We need the moving front member of an air slide. It ties three parallel rods together and carries the customer's tooling. Take the centre of its rear face as datum.

The driven rod, 8 mm, meets it at the centre with an M4 socket screw (2 N m). Two 8 mm guide rods meet it 23 mm to each side with M5 socket screws (4 N m); their end faces have 0.3 mm chamfers. The bearings set the guide rods' true spacing, so allow them 0.1 mm of sideways float before tightening.

Flat tooling bolts to the front with four M5 on 54 x 16 mm and two 3 mm pins, 12 mm each side of centre. Nothing may stand proud there. Loads are 201 N of thrust, and 40 N sideways or 0.7 N m of twist. Keep within 72 x 35 x 10 mm. Indoor air, some damp. 10,000 a year.

The screws settle the material. An M5 at 4 N m clamps with about 4 kN, and the guide rod's end face bears on 19 mm², so the pressure is near 210 MPa. That is three quarters of the yield of 6061 aluminium; C45 takes it. Bright flat bar is milled from both sides, ground on the tooling face and nickel plated against damp.

The plate is 62 x 25 x 7 mm. Counterbores 5.2 mm deep sink the M5 heads 0.2 mm below the face. Each guide rod enters a seat of 8.2 mm, 0.5 mm deep, which gives the 0.1 mm of float; 1.3 mm of steel is left under the screw head there.

One pin gets a round hole and the other a 3.5 mm slot along the width, so small errors in pin spacing don't jam the tooling. The four M5 threads go right through.

The part in OpenSCAD (millimetres):

```openscad
// Plate. Rear face on z = 0, its width along X.

$fn = 96;
eps = 0.01;

guide_y = 23;
edge_break = 0.3;
fine_break = 0.2;
m5 = 5;
m5_mouth = 5.4;
dowel_d = 3.02;  // 3 H9 when coated, for ISO 2338 3 mm pins
dowel_slot_l = 3.5;
dowel_y = 12;
plate_w = 62;
plate_h = 25;
plate_t = 7;
plate_threads_y = 54;  // four M5 for the tooling
plate_threads_z = 16;
plate_cbore_depth = 5.2;  // the M5 heads stay below the tooling face
guide_cbore_d = 9.5;  // for ISO 4762 M5
guide_bolt_hole_d = 5.5;
centre_cbore_d = 8;  // for ISO 4762 M4
centre_bolt_hole_d = 4.5;
rod_seat_d = 8.2;  // lets the guide rods find the pitch of their bushings
rod_seat_depth = 0.5;

// Block with its top and bottom edges chamfered
module blank() {
    hull() {
        translate([-plate_w / 2, -plate_h / 2, edge_break])
            cube([plate_w, plate_h, plate_t - 2 * edge_break]);
        translate([-plate_w / 2 + edge_break, -plate_h / 2 + edge_break, 0])
            cube([plate_w - 2 * edge_break, plate_h - 2 * edge_break, plate_t]);
    }
}

// 45 degree chamfer at the mouth of a hole in the top face
module mouth(d, size) {
    translate([0, 0, plate_t - size])
        cylinder(h = size + eps, d1 = d, d2 = d + 2 * (size + eps));
}

module through_hole(d) {
    translate([0, 0, -eps])
        cylinder(h = plate_t + 2 * eps, d = d);
}

module countersunk_hole(d, size) {
    through_hole(d);
    mouth(d, size);
}

module counterbored_hole(d, cbore_d) {
    through_hole(d);
    translate([0, 0, plate_t - plate_cbore_depth])
        cylinder(h = plate_cbore_depth + eps, d = cbore_d);
    mouth(cbore_d, fine_break);
}

module dowel_slot() {
    travel = dowel_slot_l - dowel_d;
    hull()
        for (x = [-travel / 2, travel / 2])
            translate([x, 0, 0])
                through_hole(dowel_d);
}

difference() {
    blank();

    counterbored_hole(centre_bolt_hole_d, centre_cbore_d);

    for (x = [-guide_y, guide_y])
        translate([x, 0, 0]) {
            counterbored_hole(guide_bolt_hole_d, guide_cbore_d);
            translate([0, 0, -eps])
                cylinder(h = rod_seat_depth + eps, d = rod_seat_d);
        }

    for (x = [-plate_threads_y / 2, plate_threads_y / 2])
        for (y = [-plate_threads_z / 2, plate_threads_z / 2])
            translate([x, y, 0])
                countersunk_hole(m5, (m5_mouth - m5) / 2);

    translate([dowel_y, 0, 0])
        countersunk_hole(dowel_d, edge_break);

    translate([-dowel_y, 0, 0])
        dowel_slot();
}
```
